At the bottom of the robot's vertical unit we need a plate that closes the cover and takes the pull of the belt's tension screw. 300 a year.

Datum: middle of the back plate's rear face, at its lower edge; x right, y rearwards, z up. The back plate spans y = -8 to 0 and has M4 threads in its lower edge at x = -38 and 10, y = -4. The tension screw is an upright M4 at x = 28, y = -24. Its head bears from below and pushes up with 200 N.

A bearing housing with its slide passes down through the plate. Together they fill x = -43 to 9 and y = -96 to -36, with the two front corners rounded to 4 mm, and need 1.5 mm of air all round. The cover's inside faces are at x = ±57.5 and y = -103.5, with 9.1 mm bevels between them in front. Its M3 holes are at y = -85, z = -4, on both sides.

The belt screw decides the thickness. It lifts the plate 16 mm ahead of the back plate's face, so 200 N makes 3.2 N m. Over a 40 mm width of 8 mm plate that is about 7.5 MPa. The two M4 screws hold only 4 mm behind that edge, and the nearer one may take all of the 800 N, well within its clamping force. The same 8 mm gives the M3 threads in the sides enough metal.

I mill it from 6061 and anodise it. The window is 57 x 65.5 mm with 5 mm corners, which leaves 2.5 mm beside and ahead of the housing and 3 mm behind the slide. The tightest spots are the slide's square rear corners, with 1.8 mm. Ahead of it remains a bar 4.8 mm wide; it only closes the frame and backs the cover. The left side keeps 12 mm, enough for a thread 6 mm deep. All heads are sunk 4 mm from below, so nothing hangs under the plate.

The part in CadQuery (millimetres):

```python
"""Z foot plate. The origin lies 494 mm below the brief's datum; the axes point the same way."""

import cadquery as cq

SHEET = 1.52
PITCH = {2: 0.4, 3: 0.5, 4: 0.7, 5: 0.8, 6: 1, 8: 1.25}  # ISO 261 coarse
CLEAR = {2: 2.4, 3: 3.4, 4: 4.5, 5: 5.5, 6: 6.6, 8: 9}  # ISO 273 medium
SINK = {3: 6.5, 4: 8.2, 5: 9.5}  # counterbores for ISO 4762
SADDLE_Z = 36
JACK_Z = 24
Z_HALF, Z_DEPTH, Z_LOW, Z_TOP, Z_BEVEL, WALL = 59, 105, 486, 800, 10, 8
Z_IN = Z_HALF - SHEET
Z_BELT_X = 28
R_X, R_Y = -17, -70
FOOT_SCREWS = [(-38, -WALL / 2), (10, -WALL / 2)]
COVER_SCREWS = [(-WALL / 2, 530), (-WALL / 2, 575), (-85, Z_LOW + WALL / 2), (-85, Z_TOP - WALL / 2)]  # y, z on each side
HOUSING = 26

# The room inside the Z cover, seen from above
front, bevel, rear = SHEET + 0.2 - Z_DEPTH, Z_BEVEL - 0.4, 2
half = [(Z_IN - bevel, front), (Z_IN, front + bevel + 0.4), (Z_IN, rear)]
bottom = cq.Workplane("XY", origin=(0, 0, Z_LOW))
plate = (
    bottom.polyline(half + [(-x, y) for x, y in reversed(half)])
    .close()
    .extrude(WALL)
    .edges("|Z and >Y")
    .fillet(1)
)

# Opening for the housing
low, high = R_Y - HOUSING - 2.5, 3 - SADDLE_Z
opening = (
    bottom.center(R_X, (low + high) / 2)
    .rect(2 * (HOUSING + 2.5), high - low)
    .extrude(WALL)
    .edges("|Z")
    .fillet(5)
)
plate = plate.cut(opening)

# M4 screws, counterbored from below
screws = bottom.pushPoints([*FOOT_SCREWS, (Z_BELT_X, -JACK_Z)])
plate = plate.cut(screws.circle(CLEAR[4] / 2).extrude(WALL))
plate = plate.cut(screws.circle(SINK[4] / 2).extrude(4))

# Blind M3 threads for the cover, one in each side
m, depth = 3, 6
for hand in (-1, 1):
    side = cq.Workplane("YZ", origin=(hand * Z_IN, 0, 0)).pushPoints(COVER_SCREWS[2:3])
    plate = plate.cut(side.circle(m / 2).extrude(-hand * depth))
    plate = plate.cut(side.circle(round(m - PITCH[m], 1) / 2).extrude(-hand * (depth + 2 * PITCH[m])))

result = plate
```
